- Closes the upper rear of a gel imager's welded cabinet and carries its cooling fan.
- Datum: x from the cabinet's middle, z from the bench.
- Cabinet outline: 380 mm wide, roof at z 700, shoulder radius 30 mm. The cover below ends at z 270.
- M3 nuts in the cabinet's flanges: x ±180 at z 285, 455 and 625; x ±80 at z 690. They sit in a weldment, so their places vary a little.
- Fan: 120 mm frame, 116 mm bore, 140 g, against the inside at x 0, z 560; four M4 screws on a 105 mm square.
- Air leaves through the cover. Fingers must not reach the blades.
- Rooms at 10 to 35 °C; mains inside, so the cover gets an earth wire. It plugs onto a bought 6.3 x 0.8 mm tab, welded to the cover's inside at x +130 (right, seen from the front), z 340.
- 800 a year.

This cover has to close an opening whose sides and top already have flanges, so it needs no bends of its own: a flat 1.5 mm DC01 sheet, laser-cut and powder-coated. The earth tab, which the model leaves out, is welded on before coating, and its blade is masked so that the wire meets bare metal.

The fan's guard is cut straight into the sheet, which saves a separate grille. Six rings of slots, the largest 114 mm across, stay inside the fan's 116 mm bore. The slots are 5 mm wide, too narrow for a fingertip. Webs of 3 mm part them, and two crossing 4 mm spokes tie the webs together.

The eight cover screws are M3 in 4 mm holes. That leaves 0.5 mm all round for nuts that the welding has shifted. The fan's holes are 4.5 mm, since its own frame sets their spacing.

The top corners follow the cabinet's 30 mm shoulders. The lower edge stands at z 270.25; two 0.07 mm coats leave about 0.1 mm to the cover below.

The model, in CadQuery:

```python
"""Upper cover."""

import cadquery as cq

SIDES = (-1, 1)
T = 1.5
M4_CLEAR = 4.5
M3_WIDE = 4
HALF = 190
REAR = 341.5
TOP = 700
SHOULDER = 30
ROOF_TAB = 80
COVER_SEAM = 270
FAN_Z = 560
FAN_HOLES = 105

UPPER_SCREWS = [(s * x, z) for s in SIDES for x, z in ((HALF - 10, COVER_SEAM + 15), (HALF - 10, 455), (HALF - 10, 625), (ROOF_TAB, TOP - 10))]


def rear(z=0):
    """The cabinet's rear plane, seen from the front, with its origin at that height."""
    return cq.Workplane("XZ", origin=(0, REAR, z))


def arch(bottom):
    """The cabinet's outline from the front, with its round shoulders."""
    return (
        rear((bottom + TOP) / 2)
        .rect(2 * HALF, TOP - bottom)
        .extrude(-T)
        .edges("|Y")
        .edges(">Z")
        .fillet(SHOULDER)
    )


cover = arch(COVER_SEAM + 0.25)

# fan grille
grille = cq.Workplane("XZ")
for r in range(57, 15, -8):
    grille = grille.union(rear(FAN_Z).circle(r).circle(r - 5).extrude(-T))
grille = grille.cut(rear(FAN_Z).rect(120, 4).extrude(-T))
grille = grille.cut(rear(FAN_Z).rect(4, 120).extrude(-T))
cover = cover.cut(grille)

upper_holes = rear().pushPoints(UPPER_SCREWS).circle(M3_WIDE / 2).extrude(-T)
fan_holes = rear(FAN_Z).rarray(FAN_HOLES, FAN_HOLES, 2, 2).circle(M4_CLEAR / 2).extrude(-T)
cover = cover.cut(upper_holes).cut(fan_holes)

result = cover
```
